A round 2.4 mm lead leaves the small housing of an emergency stop button on a hiker's belt, and this part has to seal it and hold it against tugs by hand. Measured from the housing's floor, the lead's centre is 2.2 mm up. It passes a notch 4.4 mm high in a 1.4 mm wall. The notch is 5.4 mm wide at the floor and 4.9 mm at its top, and the floor plate closes it from below. Inside, a plug begins 4.9 mm behind the wall's inner face; outside, the lead must not kink as the belt bends. It sees rain and -20 to 60 °C, and 5,000 are needed a year.

The part must fill a notch and grip a lead, so it is soft: EPDM, which stands weather and cold, compression moulded in one piece.

The body is 5.6 × 4.6 mm where it meets the wall. That is 0.2 mm over the notch in height, and 0.2 to 0.7 mm over it in width, so closing the floor squeezes it on all sides. The bore is 2.1 mm, 0.3 mm under the lead, and the part is also bonded on the lead.

A flange 1.2 mm thick and 8.4 mm wide lies inside the wall. It overlaps the notch by 1.5 mm at each side, so a tug pulls it against the wall. It is no taller than the body.

Outside, the body tapers to 4.7 × 3.7 mm at 9 mm from the flange. The lead's support softens along that length, which spreads the bend.

The part in FreeCAD (millimetres):

```python
"""Stop relief. The origin is on the lead's axis, 2.2 mm above the housing's floor, where the flange meets the wall's inner face. Z runs outward along the lead, X across the notch; the part is the same either way up."""

import FreeCAD as App
import Part
from FreeCAD import Vector

STOP_LEAD_D = 2.4
STOP_NOTCH_W = 5.4
STOP_LEAD_GRIP = 0.3
CRADLE_WALL = 1.5


def rounded_rectangle(width, depth, corner, z):
    """A wire centred on the Z axis, at height z."""
    x, y = width / 2 - corner, depth / 2 - corner
    arcs = [
        Part.makeCircle(corner, Vector(cx, cy, z), Vector(0, 0, 1), start, start + 90)
        for cx, cy, start in [(x, y, 0), (-x, y, 90), (-x, -y, 180), (x, -y, 270)]
    ]
    edges = []
    for i, arc in enumerate(arcs):
        edges.append(Part.makeLine(arcs[i - 1].Vertexes[-1].Point, arc.Vertexes[0].Point))
        edges.append(arc)
    return Part.Wire(edges)


def rounded_box(width, depth, corner, levels):
    """A drafted box through levels (z, how far its sides stand in)."""
    wires = [
        rounded_rectangle(width - 2 * inset, depth - 2 * inset, max(corner - inset, 0.3), z)
        for z, inset in levels
    ]
    return Part.makeLoft(wires, True, True)


CABLE_NOTCH = (9.4, 4.4)
RELIEF_L = 9
RELIEF_FLANGE = 1.2
wide = STOP_NOTCH_W
round_leads = [(0, STOP_LEAD_D - STOP_LEAD_GRIP)]

high = CABLE_NOTCH[1]
relief = rounded_box(wide + 0.2, high + 0.2, 0.6, [(0, 0), (CRADLE_WALL + 0.5, 0.03), (RELIEF_L, 0.45)])
flange = rounded_box(wide + 3, high + 0.2, 0.6, [(-RELIEF_FLANGE, 0.03), (0, 0)])
relief = relief.fuse(flange).removeSplitter()
for x, bore in round_leads:
    relief = relief.cut(Part.makeCylinder(bore / 2, 2 * RELIEF_L, Vector(x, 0, -RELIEF_L)))

result = relief.removeSplitter()
Part.show(result)
```
